Four of these hold a robot's cargo deck above its sensor deck. Both decks are aluminium, the upper one anodised and the lower one painted. The faces of the two decks are 95 mm apart. Each deck has a 5.5 mm hole in line at every position, and an M5 x 12 screw comes through its 3 mm plate from outside.

Laser scanners look out through the gap between the decks, so whatever stands there leaves a blind strip: keep it slim. One of the four also passes through an 11 mm hole in a sensor's mounting plate.

Count on 300 N down on the worst-placed one when the loaded robot hits a bump, with 40 N sideways. Wind-driven rain gets into the gap. Total for the year: 40.

A slim round bar hides least from the scanners, so I settle on 10 mm diameter, which also passes the 11 mm hole. At that size I choose brass C360 over aluminium. It is about 40 % stiffer, doesn't rust and needs no coating, and it is among the easiest metals to turn and tap. Its weak spot is the aluminium decks: in the wet, brass corrodes aluminium wherever the deck's coat is broken, as it may be under a clamped end. So at assembly each end face is smeared with neutral-cure silicone, which also passes the 11 mm hole and squeezes out round the joint as the screw is tightened. The upper screw gets some under its head too, or rain on the cargo deck would creep down the 5.5 mm hole to the brass.

The length is 95 mm between faces, with 0.5 mm chamfers. Each end has an M5 thread 12 mm deep. The screw reaches 9 mm past the plate, so it can't bottom before it clamps.

The 40 N sideways bends a pillar held at both ends by 40 x 95/2 = 1,900 N mm. At the threaded end that is about 21 MPa. The 300 N adds 5 MPa. Both are small for brass, so the view sets the diameter and not the load.

The model, in CadQuery:

```python
"""Pillar."""

import cadquery as cq

QUARTER = 6.35  # 1/4-20 UNC
PITCH = {3: 0.5, 4: 0.7, 5: 0.8, 6: 1, QUARTER: 1.27, 8: 1.25, 12: 1.75, 22: 1.5}
LEAD_IN = 0.5
PROFILE = 20
SLOT = [(3, 10), (3, 8), (6, 8), (6, 7), (3, 4)]
SENSOR_Z = 605
CORNER_Z = 696
TOP_RAIL = CORNER_Z + PROFILE / 2
PILLAR_D = 10
PILLAR_THREAD = 12
SENSOR_T = 3
DECK_T = 3
SENSOR_TOP = SENSOR_Z + SENSOR_T
DECK_TOP = TOP_RAIL - SLOT[0][0] + DECK_T
PILLAR_L = DECK_TOP - DECK_T - SENSOR_TOP


def blind_thread(d, depth):
    """A blind tapped hole up from the origin, with its drilled run-out and point."""
    core = d - PITCH[d]
    end = depth + 3 * PITCH[d]
    return (
        cq.Workplane("XZ")
        .polyline([
            (0, 0),
            (d / 2, 0),
            (d / 2, depth),
            (core / 2, depth),
            (core / 2, end),
            (0, end + 0.3 * core),
        ])
        .close()
        .revolve(360, (0, 0), (0, 1))
    )


diameter = PILLAR_D
length = PILLAR_L

thread = blind_thread(5, PILLAR_THREAD)

pillar = (
    cq.Workplane("XY")
    .circle(diameter / 2)
    .extrude(length)
    .faces("<Z or >Z")
    .edges()
    .chamfer(LEAD_IN)
    .cut(thread)
    .cut(thread.mirror("XY").translate((0, 0, length)))
)

result = pillar
```
